- Seats the root of a middle or ring finger in a prosthetic hand. It limits the finger's sideways spread and guides its tendon.
- Datum: the spread axis, along y; x away from the hand's middle, z toward the wrist.
- Finger root: a round head with a wear ring 12.3 mm in diameter, and a neck 8.5 mm wide that runs down from it. The neck leans 4° outward and may swing 4° each way.
- First bone of the finger: 18 mm wide, below the neck, and swings sideways with it. Its top lies 9 mm from the spread axis, and the block must stay clear of it.
- Hand: a bar above at z = 10 and a shelf behind at y = 4.8. A 2.2 mm thread-forming screw comes through the shelf at x = −7.2, z = 6.8. The next finger's axis is 21 mm away.
- Tendon: 0.8 mm, at y = −3.6, up to 40 N. It arrives from the inner side at up to about 25° and must leave along the finger.
- The two halves of the hand are mirror images, and each takes one block. One shape for both would save a part number.
- 80 a year.

One shape can serve both halves if it works from either face. So the block is symmetrical front to back, 9.6 mm thick, and is turned over for the other side. The screw's pilot hole runs right through, and each face has a tendon groove, of which one is used.

PA12 printed from powder suits the small curved slots, and the screw forms its own thread in it.

A bore of 12.9 mm leaves 0.3 mm round the wear ring. Below it the block opens in a slot whose sides lie where the neck stands at 0° and at 8° outward. The two horns beside the slot are therefore the stops of the spread. About 3.5 mm of nylon is left beside the bore.

The block is 20.4 mm wide at most, which leaves 0.6 mm to the next at the 21 mm pitch. The groove is 2.2 mm deep and widens toward the inner side. Its wall is rounded to 4 mm, where the tendon turns into the finger's line.

CAD program (CadQuery, mm):

```python
"""Inner block."""

import math
import cadquery as cq

PLAY = 0.3
SMALL = 2.2
BAR_Z = (-70, -64.5)
SHELF_Y = 4.8
GUIDE_R = 4
KNUCKLE_Z = -80
KNUCKLE_PITCH = 21
KNUCKLE_LINK = 15
SPREAD = 4
RED_RING = (10, 12.3, 1.6)
BLOCK_SCREW = (-7.2, 6.8)
SPLAY = {"long": 4, "short": 17}
JOINT_R = 6
TONGUE_W = 8.5
TENDON_Y = 3.6
TENDON_D = 0.8
SIDES = (1, -1)


def both_halves(half):
    return half + [(-u, v) for u, v in half[::-1]]


size = "long"

half, top, ears = KNUCKLE_PITCH / 2 - 0.3, BAR_Z[0] - KNUCKLE_Z, JOINT_R + 1 - KNUCKLE_LINK
seat = (
    cq.Workplane("XZ")
    .polyline(both_halves([(half - 0.5, top), (half, -7)]))
    .close()
    .extrude(SHELF_Y, both=True)
)
seat = seat.edges("|Y").edges(">Z").fillet(1)
seat = seat.edges("|Y").edges("<Z").fillet(1.5)

ring = cq.Workplane("XZ").circle(RED_RING[1] / 2 + PLAY).extrude(SHELF_Y + 1, both=True)
screw = cq.Workplane("XZ").center(*BLOCK_SCREW).circle(0.4 * SMALL).extrude(SHELF_Y + 1, both=True)
seat = seat.cut(ring).cut(screw)

swept = (
    cq.Workplane("XZ")
    .polyline(both_halves([(TONGUE_W / 2, 0), (TONGUE_W / 2, ears), (15, ears), (15, -20)]))
    .close()
    .extrude(SHELF_Y + 1, both=True)
)
for side in SIDES:
    seat = seat.cut(swept.rotate((0, 0, 0), (0, -1, 0), SPLAY[size] + side * SPREAD))

wall = -TENDON_D / 2 - top * math.tan(math.radians(SPLAY[size]))
groove = (
    cq.Workplane("XZ", origin=(0, TENDON_Y - 1, 0))
    .polyline([(-TENDON_D / 2, 0), (wall, top), (-half - 1, top), (-half - 1, top + 1), (wall + 2.5, top + 1), (2.5, 0)])
    .close()
    .extrude(-(6 - (TENDON_Y - 1)))
    .edges("|Y")
    .edges(cq.selectors.NearestToPointSelector((wall, (TENDON_Y + 5) / 2, top)))
    .fillet(GUIDE_R)  # its rounded wall turns the tendon into the finger's line
)
seat = seat.cut(groove).cut(groove.mirror("XZ"))

result = seat
```
